Swings the right arm of a walking toy from the motion of its leg.

- Datum: the shoulder axis; x is the distance out from the body's middle.
- Turns on a fixed pin, 4.1 mm across, from a boss face at x 15.9 to a screw's washer at x 23.7.
- Driven by a 3.6 mm pin on the leg, which reaches from x 15.9 to 18.45. It moves between 11.5 and 17.3 mm from the axis and swings about 19° each way, 26 times a minute.
- Carries the arm's shell: a 6.2 mm eye, x 21.2 to 23.6, which a child turns by hand against about 5 mN m of friction.
- Must stop that shell after about 190°. The shell's stop pin is 2.4 mm across, 13.3 mm from the axis, and its tip is at x 21.1. It ends the turn one way. The other way the shell's spike does, a plate at x 21.2 to 23.6: its edge, 11 mm from the axis, lies 232° round from the pin's centre.
- 200,000 a year, dry use.

The leg's pin comes nearer and goes farther as it swings, so a round hole would jam. I use a fork, open below, with a 3.8 mm slot. Its round end is centred 10.5 mm below the axis, 1 mm beyond the pin's nearest place, and its prongs reach to 21 mm, past the pin's far edge at 19.1 mm.

The fork is a 2.4 mm plate. From it rises a hub: 8 mm across as a spacer, then 6 mm where the shell turns. The 4.3 mm bore runs through both, so the rocker has a long bearing. Its 0.2 mm of play would let it tilt by 1.5° under the arm, but the fork's tip, 0.15 mm from the leg's face, touches that first. The hub ends at x 23.6, short of the washer, and stays free.

A tab beside the hub reaches to x 22.45 and laps the stop pin by 1.35 mm and the spike by 1.25 mm. The tab and half the pin take up 42° of the 232° between these two stops, so the shell turns 190°. It is cored from the inner face to keep its walls thin. ABS, injection moulded, suits it: everything pulls along the shoulder axis.

The part in build123d (millimetres):

```python
"""Right rocker, about the shoulder axis. It is drawn for the left side and mirrored, so it lies toward -x."""

import functools
import math
from build123d import *

WALL = 1.2
DRAFT = 1.0
RIB_DRAFT = 0.6
PLAY = 0.2  # on the diameter of what runs
GAP = 0.15  # between faces that pass each other
BLEND = 0.5
SHOULDER_PIN_D = 4
LINK_X = 13.6
LINK_T = 2.3
LINK_PIN_D = 3.6
ROCKER_X, ROCKER_T, ROCKER_HUB_D, ROCKER_SLOT_Z = LINK_X + LINK_T + GAP, 2.4, 6.0, -10.5
ROCKER = [(7.2, 6.6, 6.4), (-7.2, 6.6, 6.4), (-5.6, -12, 20), (-3.4, -21, 0.6), (3.4, -21, 0.6), (5.6, -12, 20)]
ROCKER_TAB = [(9.4, 1.8), (14.8, 1.8, 0.6), (14.8, -3.2, 0.6), (9.4, -6.2, 0.6)]
SHELL_X, SHELL_T, DOME_X = 21.2, 2.4, 22.6
SHOULDER_SEAT_X = SHELL_X + SHELL_T + 0.1


def polar(radius, angle):
    return radius * math.cos(math.radians(angle)), radius * math.sin(math.radians(angle))


def turned(point, angle, about=(0, 0)):
    """A point of an outline, turned about the origin and then moved to about."""
    c, s = polar(1, angle)
    return (about[0] + point[0] * c - point[1] * s, about[1] + point[0] * s + point[1] * c, *point[2:])


def slope(angle):
    return math.tan(math.radians(angle))


def box(u0, u1, v0, v1, radius=0):
    return [(u0, v0, radius), (u1, v0, radius), (u1, v1, radius), (u0, v1, radius)]


def slot(a, b, width):
    """Outline of a round-ended slot between two centres."""
    length, angle = math.dist(a, b), math.degrees(math.atan2(b[1] - a[1], b[0] - a[0]))
    return [turned(p, angle, a) for p in box(-width / 2, length + width / 2, -width / 2, width / 2, width / 2)]


def across(axis, at):
    """The sketch plane square to an axis."""
    return {"X": Plane.YZ.offset(at), "Y": Plane.XZ.offset(-at), "Z": Plane.XY.offset(at)}[axis]


def contour(outline, inset=0):
    """The face inside an outline, with every side drawn in by inset."""
    spots = [Vector(p[0], p[1]) for p in outline]
    ways = [(b - a).normalized() for a, b in zip(spots, spots[1:] + spots[:1])]
    hand = math.copysign(1, sum(a.cross(b).Z for a, b in zip(spots, spots[1:] + spots[:1])))
    corners = []
    for k, (spot, given) in enumerate(zip(spots, outline)):
        before, after = ways[k - 1], ways[k]
        bend = math.atan2(before.cross(after).Z, before.dot(after))
        inward = Vector(0, 0, hand).cross(before + after) / (1 + before.dot(after))
        radius = max(given[2] - inset * math.copysign(1, bend * hand), 0.2) if given[2:] and given[2] else 0
        corners.append((spot + inward * inset, before, after, bend, radius))
    edges, ends = [], []
    for spot, before, after, bend, radius in corners:
        reach = radius * math.tan(abs(bend) / 2)
        middle = spot + (after - before).normalized() * radius * (1 / math.cos(bend / 2) - 1)
        ends.append((spot - before * reach, middle, spot + after * reach, radius))
    for (first, middle, last, radius), following in zip(ends, ends[1:] + ends[:1]):
        if radius:
            edges.append(Edge.make_three_point_arc(first, middle, last))
        if (following[0] - last).length > 1e-5:
            edges.append(Edge.make_line(last, following[0]))
    return Face(Wire(edges))


def skin(axis, levels, smooth=False, mode=Mode.ADD):
    """Lofts through levels of (place on the axis, outline, inset)."""
    loft([across(axis, at) * contour(outline, inset) for at, outline, inset in levels], ruled=not smooth, mode=mode)


def pad(axis, outline, start, end, draft=0, edge=0, inset=0, mode=Mode.ADD):
    """Extrudes an outline from start to end, narrowing by the draft, with a chamfer of edge round its end."""
    way, taper = math.copysign(1, end - start), abs(end - start) * slope(draft)
    if draft or edge:
        chamfered = [(end - way * edge, outline, inset + taper)] if edge else []
        skin(axis, [(start, outline, inset), *chamfered, (end, outline, inset + taper + edge)], mode=mode)
    else:
        extrude(across(axis, start) * contour(outline, inset), abs(end - start), getattr(Axis, axis).direction * way, mode=mode)


def cushion(axis, levels, radius, ends=(-1,), smooth=False):
    """A loft through levels, with the rims of these ends rounded."""
    with BuildPart() as part:
        skin(axis, levels, smooth)
        way = getattr(Axis, axis)
        flats = [f for f in part.faces().filter_by(way) if any(abs(f.center().dot(way.direction) - levels[k][0]) < 1e-4 for k in ends)]
        fillet([edge for flat in flats for edge in flat.edges()], radius)
    add(part.part)


def soft_pad(axis, outline, start, end, radius, draft=DRAFT):
    """A drafted pad with a rounded rim."""
    cushion(axis, [(start, outline, 0), (end, outline, abs(end - start) * slope(draft))], radius)


def pocket(axis, outline, start, end, draft=0, edge=0, inset=0):
    pad(axis, outline, start, end, draft, edge, inset, Mode.SUBTRACT)


def spin(axis, at, profile, mode=Mode.ADD):
    """Revolves a profile of (radius, place on the axis) about the line through at."""
    plane, way = across(axis, 0), getattr(Axis, axis).direction
    origin = plane.from_local_coords(at)
    revolve(Plane(origin, x_dir=plane.x_dir, z_dir=plane.x_dir.cross(way)) * contour(profile), Axis(origin, way), mode=mode)


def post(axis, at, d, start, end, draft=0, edge=0, mode=Mode.ADD):
    """A round boss or peg, d across at its start, with a lead-in of edge at its end."""
    way, tip = math.copysign(1, end - start), d / 2 - abs(end - start) * slope(draft)
    lead = [(tip, end - way * edge)] if edge else []
    spin(axis, at, [(0, start), (d / 2, start), *lead, (tip - edge, end), (0, end)], mode)


def bore(axis, at, d, start, end, draft=0, edge=0):
    """A cored hole, d across at its start, where edge chamfers its mouth."""
    way, tip = math.copysign(1, end - start), d / 2 - abs(end - start) * slope(draft)
    mouth = [(d / 2 + edge, start), (d / 2, start + way * edge)] if edge else [(d / 2, start)]
    spin(axis, at, [(0, start), *mouth, (tip, end), (0, end)], Mode.SUBTRACT)


ORIGIN = (0, 0)


@functools.cache
def make_left_rocker():
    outer = ROCKER_X + ROCKER_T
    with BuildPart() as part:
        soft_pad("X", ROCKER, ROCKER_X, outer, BLEND)
        pocket("X", slot((0, ROCKER_SLOT_Z), (0, -30), LINK_PIN_D + PLAY), ROCKER_X, outer)
        # the tab stops the shell's pin one way and its spike the other
        pad("X", box(5, ROCKER_TAB[0][0] + 1, -3.6, 1.6), ROCKER_X, outer)
        pad("X", ROCKER_TAB, ROCKER_X, DOME_X - GAP, DRAFT)
        pocket("X", ROCKER_TAB, ROCKER_X, DOME_X - GAP - 1.5, DRAFT, inset=WALL)
        post("X", ORIGIN, ROCKER_HUB_D + 2, outer, SHELL_X - 0.05, DRAFT)
        post("X", ORIGIN, ROCKER_HUB_D, outer, SHELL_X + SHELL_T, edge=0.2)
        bore("X", ORIGIN, SHOULDER_PIN_D + PLAY + 0.1, ROCKER_X, SHOULDER_SEAT_X, RIB_DRAFT, 0.2)
    return part.part


left = make_left_rocker()

with BuildPart() as part:
    add(left)
    mirror(about=Plane.YZ, mode=Mode.REPLACE)

result = part.part
```
